An inspector frees a locked cover by turning a screw a quarter turn; a spring then turns it back. This part, fixed inside the cover, limits that turn both ways and anchors the spring. We need 2,000 a year.

The screw's axis is the datum: x toward the cover's lower side, y away from the handle end, depth from the cover's inner face. The screw carries a catch 20 mm wide, whose 3 mm plate lies on the cover. At rest its arm points to -y, past y = -10, and its tail reaches y = 20. The turn takes the arm to -x and the tail to +x.

The spring hooks into the catch at x 6, y -14.5, 13.5 mm deep. It needs 89.3 mm between holes, and pulls 11 N at rest and about 19 N after the quarter turn. A pawl touches the cover beyond y = -40, and the box's rim begins at x = 130.

Both stops can be one corner. At rest the catch's arm lies against an edge at x = 10; after the quarter turn its tail lies against an edge at y = -10. A plate with its corner at (10, -10) gives both, in the same 3 mm layer as the catch.

I extend that plate to hold the spring as well, so the distance between stop and anchor is cut in one piece. It is 3 mm S355MC, laser cut, with one lug bent up, then zinc plated. This cold-forming grade bears the bend's inner radius of 3 mm, which plain S355 may not.

The lug's hole is at x = 6 + 89.3 = 95.3 and 13.5 mm deep, level with the hole in the catch. The lug stands at y -13 to -16, so the spring pulls straight along it. Its 16 mm width takes the 19 N edgewise, with under 2 MPa at the foot.

Two 4.1 mm holes take 4 mm rivets, 56 mm apart. The plate ends at y = -35, clear of the pawl.

The part in CadQuery (millimetres):

```python
"""Catch stop. Drawn about the defeat screw. Its corner stops the catch both ways, and its lug anchors the catch's spring."""

import math

import cadquery as cq

PLATE = 3
PULL_FITTED = 88
EYE = 3
EYE_SLACK = 0.65
PULL_SPAN = PULL_FITTED + 2 * EYE_SLACK  # between the holes that a tension spring hooks into
CATCH_W = 20
CATCH_EYE = (6, 13.5)
STOP_RIVETS = ((22, -27), (78, -27))

w, eye, edge = CATCH_W / 2, CATCH_EYE[0] + PULL_SPAN, -CATCH_W / 2 - 3 * PLATE
bend = 2 * PLATE  # outer radius
height = bend + 14
c = math.sqrt(0.5)

plate = (
    cq.Workplane("XY")
    .polyline([(w, -w), (w, edge - 16), (eye + 12, edge - 16), (eye + 12, edge), (45, edge), (32, -w)])
    .close()
    .pushPoints(STOP_RIVETS)
    .circle(4.1 / 2)
    .extrude(PLATE)
    .edges("|Z and <Y")
    .fillet(3)
    .edges("|Z")
    .edges(cq.selectors.BoxSelector((31, edge - 1, -1), (46, -w + 1, PLATE + 1)))
    .fillet(5)
)

# The lug and its bend, in profile
lug = (
    cq.Workplane("YZ", origin=(eye - 4, 0, 0))
    .moveTo(edge, 0)
    .threePointArc((edge + bend * c, bend - bend * c), (edge + bend, bend))
    .lineTo(edge + bend, height)
    .lineTo(edge + PLATE, height)
    .lineTo(edge + PLATE, bend)
    .threePointArc((edge + PLATE * c, bend - PLATE * c), (edge, PLATE))
    .close()
    .extrude(16)
    .edges("|Y and >Z")
    .fillet(2)
)
hook = cq.Workplane("XZ", origin=(eye, edge + bend + 1, CATCH_EYE[1])).circle(EYE / 2).extrude(PLATE + 2)

result = plate.union(lug.cut(hook))
```
